- Moves cloth through a three-needle sewing machine: up, 3.7 mm along, down and back, 4,500 times a minute, rising about 2.3 mm at the needles and 2.6 mm at x −24.
- Datum: middle needle at x 0, y 0; top of the throat plate at z 0; mm, with the dog down.
- Throat plate: two slots 3 wide at y ±7, from x −21 to 17. Over the dog the plate is 2.4 thick.
- Needles work between the slots, within y ±5.5 and from x −12 forward. There the loopers swing across under both rows, reaching up to z −8.
- The feed bar's flat side is at y 11. It has an M4 thread at x −19, z −24.5 and a 4 mm pin 8 above that.
- Teeth rest just over 1 below the plate's top; their height must be adjustable by ±0.7 and stay level.
- Load: the foot presses with up to 50 N, at worst on one end of one row.
- Abrasive denim and lint.
- 400 a year.

Denim wears teeth, so the dog is O1 tool steel, milled from a block and then hardened. 

Two rows, 2.5 mm wide and 30 mm long, run in the slots with 0.25 mm on each side. A bridge joins them behind the needles, from x −24 to −14; forward of it the space between the rows is open. The bridge's top lies 5.9 mm below the plate's top, so with the teeth set 0.7 mm up it still clears the plate by 0.2 mm when it rises 2.6 mm. At 5.2 mm it would meet the plate after 0.2 mm of upward setting, 0.5 mm short of the need. The bridge is 5.1 mm thick.

The rows reach 27 mm forward from the bridge. With 50 N on one tip, the 2.5 x 3.9 mm section under a tooth gap sees about 210 MPa, which hardened O1 carries. The teeth are 90° vees at 1.5 mm pitch, cut with a chamfer mill.

A 4 mm thick shank lies against the feed bar. Its upright slot, 4.1 mm wide, takes both screw and pin. It allows 0.75 mm upward and downward, and the pin keeps the rows level.

The part in CadQuery (millimetres):

```python
"""Feed dog, drawn with the dog down. x and y are the brief's; the throat plate's top is at z 86 here."""

import cadquery as cq

DOG_PIN = (-19, 61.5)
DOG_KEY = 8
LEVER_Y = 16
LEVER_T = 5
DOG_Y, DOG_Z, TOOTH = 7, 84.8, 1.5
BRIDGE_Z = 80.1  # the bridge's top; with the teeth set 0.7 up it clears the plate by 0.2 when the dog has risen

DOG_TEETH = [-15.5 + TOOTH * k for k in range(19)]


def block(x0, x1, y0, y1, z0, z1):
    return cq.Workplane(origin=(x0, y0, z0)).box(x1 - x0, y1 - y0, z1 - z0, centered=False)


def dog_body():
    """Two rows on a bridge, with a slotted shank for setting their height; a pin in the slot keeps them level."""
    x, z, face = *DOG_PIN, LEVER_Y - LEVER_T
    back = -DOG_Y - 1.25
    middle = (face + back) / 2
    side = [
        (x - 5, z - 5.5), (x + 5, z - 5.5), (x + 5, 80.3), (13, 80.3),
        (13, DOG_Z), (-17, DOG_Z), (-17, BRIDGE_Z), (x - 5, BRIDGE_Z),
    ]
    body = (
        cq.Workplane("XZ", origin=(0, face, 0))
        .polyline(side).close()
        .extrude(face - back)
        .edges("|Y and <Z").fillet(2)
        .edges(cq.selectors.NearestToPointSelector((x + 5, middle, 80.3))).fillet(2.6)
        .edges(cq.selectors.NearestToPointSelector((x - 5, middle, BRIDGE_Z))).fillet(1)
    )
    slot = (
        cq.Workplane("XZ", origin=(x, face, z + DOG_KEY / 2))
        .slot2D(DOG_KEY + 1.5 + 4.1, 4.1, 90)
        .extrude(5)
    )
    return (
        body
        .cut(block(-30, -8, back, face - 4, 50, 75))
        .cut(block(-30, 20, DOG_Y + 1.25, face, 79.5, 90))
        .cut(block(-22, 20, 1.25 - DOG_Y, DOG_Y - 1.25, BRIDGE_Z, DOG_Z))
        .cut(block(x + 5, 20, 1.25 - DOG_Y, DOG_Y - 1.25, DOG_Z - 12, DOG_Z))
        .cut(slot)
    )


# vee teeth for a chamfer mill
vees = (
    cq.Workplane("XZ")
    .pushPoints([(tooth, DOG_Z) for tooth in DOG_TEETH])
    .polygon(4, 1.2)
    .extrude(12, both=True)
)

result = dog_body().cut(vees)
```
